- Carries the tyre of a floor robot's drive wheel and takes its torque from the axle.
- Positions lie along the axle from the tyre's middle plane; plus is toward the gearbox.
- Tyre: soft, 70 outside, 24 wide, moulded round this part.
- Axle: Ø6, with a flat 2.3 from its centre, from +1.2 to its end. It ends at −7.2, with an M3 thread in its end; the screw's head is 5.6 × 2.4.
- Gearbox: its drum reaches into the wheel as far as +5.8, up to 25.4 from the axis. A Ø16.6 boss on it reaches +1.6, and a Ø5 boss, 18.6 off the axis, reaches +3.4.
- Load: 21 N of weight, 0.6 N m peak torque.
- House dust, damp floors, door sills.
- 400,000 a year.

The gearbox wants the inside of the wheel, so the hub is a cup: a 3 mm web at the outer face and a 2.6 mm rim. At the mouth the rim's inside radius is 26.9 mm, which clears the drum by 1.5 mm.

The torque settles the material. At a lever of 1.3 mm, 600 N mm is some 460 N on half of the axle's flat. Over 1.9 × 7.2 mm that averages 34 MPa, with about twice as much at the flat's edge, a job for glass-filled nylon. Moulding gives the D-shaped bore without machining.

Those pressures need a close bore. With half a degree of draft and room to slide on, it would leave 0.06 mm at the flat by the axle's end and 0.13 mm at the mouth. Once the screw's grip slipped, only the flat's edge would bear: it would dent the nylon, and the wheel would rock at each reversal. So the bore has no draft, and is Ø6.02 with its flat 2.31 from the centre. That leaves 0.01 mm at the flat, less than the nylon gives under the peak torque. The bore is only 8.4 mm deep, so a polished core draws without draft. The core is ground to size after the first mouldings, and the screw pulls a slightly tight hub home.

The bore runs through a boss that ends at +1.2, just short of the gearbox's boss. Three ribs cross at the centre and stiffen the web. They are 6.8 mm high and stop well below the drum.

The screw clamps a 1.9 mm seat against the axle's end. Its head is sunk, so nothing stands out of the wheel.

CAD program (CadQuery, mm):

```python
"""Wheel hub."""

import math
import cadquery as cq

DRAFT = 0.6
WALL = 3
LEAD_IN = 0.4
TYRE_WIDTH = 24
HUB_R = 29.5
AXLE_ENDS, AXLE_D, AXLE_FLAT = (-7.2, 26.2), 6, 2.3
HUB_SCREW_SEAT = -9.1


def widened(d, height):
    """The radius at the root of a drafted round, d across at the tip."""
    return d / 2 + height * math.tan(math.radians(DRAFT))


half, web = TYRE_WIDTH / 2, WALL + 0.2 - TYRE_WIDTH / 2

hub = (
    cq.Workplane("XZ")
    .polyline([
        (0, -half + 0.2),
        (HUB_R - 0.3, -half + 0.5),
        (HUB_R, half),
        (HUB_R - 2.6, half),
        (HUB_R - 2.9, web),
        (0, web),
    ])
    .close()
    .revolve(360, (0, 0, 0), (0, 1, 0))
)
hub = hub.edges("%CIRCLE").filter(lambda e: e.Center().z < 0).fillet(1)

boss = (
    cq.Workplane("XY", origin=(0, 0, web))
    .circle(widened(11, 1.2 - web))
    .extrude(1.2 - web, taper=DRAFT)
)
hub = hub.union(boss)

rib = cq.Workplane("XY", origin=(0, 0, web)).rect(56, 1.4).extrude(-2 - web, taper=DRAFT)
for a in (0, 60, 120):
    hub = hub.union(rib.rotate((0, 0, 0), (0, 0, 1), a))

# close and without draft, so that the flat bears along its length
bore_r, flat = AXLE_D / 2 + 0.01, AXLE_FLAT + 0.01
flat_y = math.sqrt(bore_r**2 - flat**2)
dee_bore = (
    cq.Workplane("XY", origin=(0, 0, AXLE_ENDS[0]))
    .moveTo(flat, -flat_y)
    .lineTo(flat, flat_y)
    .threePointArc((-bore_r, 0), (flat, -flat_y))
    .close()
    .extrude(1.2 - AXLE_ENDS[0])
)
hub = hub.cut(dee_bore)

# The chamfer at the mouth of the bore
depth = LEAD_IN + bore_r - flat + 0.1
lead_in = cq.Solid.makeCone(
    bore_r + LEAD_IN - depth, bore_r + LEAD_IN, depth, cq.Vector(0, 0, 1.2 - depth)
)
hub = hub.cut(cq.Workplane(obj=lead_in))

screw_hole = (
    cq.Workplane("XY", origin=(0, 0, HUB_SCREW_SEAT))
    .circle(3.3 / 2)
    .extrude(AXLE_ENDS[0] - HUB_SCREW_SEAT)
)
screw_head = (
    cq.Workplane("XY", origin=(0, 0, -half))
    .circle(widened(6.2, HUB_SCREW_SEAT + half))
    .extrude(HUB_SCREW_SEAT + half, taper=DRAFT)
)
hub = hub.cut(screw_hole).cut(screw_head)

result = hub
```
